A portable X-ray generator has a welded guard ring of 20 mm steel tube at each end. Each ring has four straight sides, 100 mm long between the bends. The sides serve as handles, and the lower ring's sides are also what the generator stands on. We want a rubber grip on every one.

The rings are closed and painted before the grips go on, so nothing can be slid over an end. Each ring's closing weld lies in the middle of one side, under a grip. The grip's underside should keep the tube at least 2 mm off the ground. Standing, each lower grip carries about 61 N. People lift it with wet gloves, outdoors, in all weathers.

You are designing the piece that two of make one grip: 960 pieces a year.

A closed ring calls for a split grip, so this is half a sleeve. Two identical halves are glued round the tube. EPDM stands weather, and 960 a year pay for a simple press mould.

The bore is 20.2 mm, which leaves a thin film for glue. Paint and glue share 0.1 mm a side, so the ring's closing weld must be ground flush before painting. The outside is 25 mm, so the tube is held about 2.4 mm off the ground. At 92 mm long, the grip ends 4 mm short of each bend.

Wet gloves need edges to hold. Twelve ribs, 1.2 mm high, run round the grip, and three lengthwise grooves of 1.6 mm in each half cut them into studs. The grooves' walls all lie along the mould's opening direction rather than radially, so the half pulls straight out. The mould parts at the flat edges, and 1.2 mm of rubber remains between the ribs.

The part in CadQuery (millimetres):

```python
"""Grip shell."""

import cadquery as cq

GUARD_TUBE = 20
GRIP_D, GRIP_BORE, RING_GRIP_LENGTH, GRIP_RIBS, STUD_GROOVE = 25, GUARD_TUBE + 0.2, 92, 12, 1.6


def ribbed(bore, diameter, length, ribs, depth):
    """The section of a ribbed grip."""
    step, points = length / ribs, []
    for k in range(ribs):
        z = k * step - length / 2
        points += [(diameter / 2 - depth, z), (diameter / 2, z + 0.25 * step), (diameter / 2, z + 0.75 * step)]
    points = [(bore / 2, -length / 2), *points, (diameter / 2 - depth, length / 2), (bore / 2, length / 2)]
    return cq.Workplane("XZ").polyline(points).close()


def stud_grooves(diameter, depth):
    """The section of the grooves that cut a grip's ribs into studs; their walls lie along the pull of the mould."""
    return (
        cq.Sketch()
        .rarray(0.28 * diameter, 1, 3, 1)
        .rect(STUD_GROOVE, diameter + 2)
        .reset()
        .circle(diameter / 2 - 0.9 * depth, mode="s")
    )


def make_grip_shell():
    # half of a grip
    shell = ribbed(GRIP_BORE, GRIP_D, RING_GRIP_LENGTH, GRIP_RIBS, 1.2).revolve(180, (0, 0, 0), (0, 1, 0))
    grooves = cq.Workplane("XY").placeSketch(stud_grooves(GRIP_D, 1.2)).extrude(RING_GRIP_LENGTH / 2, both=True)
    return shell.cut(grooves)


result = make_grip_shell()
```
